A latch cam in a robot tool changer needs something to turn on. The cam is 19.85 mm wide with a 12.02 bore and swings 48 degrees; it sits in the middle of a 20 mm slot. The housing has a 12 H7 hole through both cheeks. Measured from the cam's middle, the hole opens out to 13 mm at 28 on the entry side, and a neighbouring pin's hole crosses it at 36 on both sides, so stay within 32.

Two M4 threads meet the hole from the tool side, square to it, 19.5 either side of the middle. The fitter slides it in from the entry end and can't see how it lies. The cam can press with 36 kN, repeatedly. Greased; 720 a year.

Under 36 kN the pin bends across the slot. Carried at the slot's edges it sees 36 kN × 20 / 8 = 90 N m, or 530 MPa; carried deeper in the cheeks, about 900. Through-hardened 100Cr6 takes either, and its surface suits the turning cam.

I cut it 50 mm long from bright bar, mill the ends, harden it and grind it centreless to 11.99. The 0.01 mm of play lets the housing's bore carry the load.

Each end has a flat 5 mm from the axis and 7.6 long for a set screw. With the far screw fitted first, the leading flat passes under it and the flat's shoulder stops against it, which sets the depth. That leaves 7.4 mm of full round in each cheek. A 1.6 mm slot in each end, parallel to the flats, lets a blade turn the pin and shows when they lie square to the screws. It looks the same with the flats upside down, but then the round end meets the far screw and the pin stops 7.6 mm short. Both ends are alike, so it cannot go in wrong end first.

CAD program (CadQuery, mm):

```python
"""Pivot pin."""

import cadquery as cq

LEAD = 0.5  # lead-in chamfer on both ends
PIVOT_D = 12
PIVOT_L = 50
PIVOT_PLAY = 0.01
PIVOT_FLAT, PIVOT_FLAT_L = 5, 7.6  # the far set screw goes in first: only the flat passes under it, and the flat's shoulder stops on it
PIVOT_SLOT_W, PIVOT_SLOT_DEPTH = 1.6, 2  # a blade in this slot turns and pushes the pin

ends = [(0, 0, way * PIVOT_L / 2) for way in (-1, 1)]

# a flat for each set screw
flats = (
    cq.Workplane("XY", origin=(0, PIVOT_FLAT, 0))
    .pushPoints(ends)
    .box(PIVOT_D, PIVOT_D, 2 * PIVOT_FLAT_L, centered=(True, False, True))
)
slots = cq.Workplane("XY").pushPoints(ends).box(PIVOT_D, PIVOT_SLOT_W, 2 * PIVOT_SLOT_DEPTH)

result = (
    cq.Workplane("XY")
    .circle((PIVOT_D - PIVOT_PLAY) / 2)
    .extrude(PIVOT_L / 2, both=True)
    .faces("<Z or >Z")
    .edges()
    .chamfer(LEAD)
    .cut(flats)
    .cut(slots)
)
```
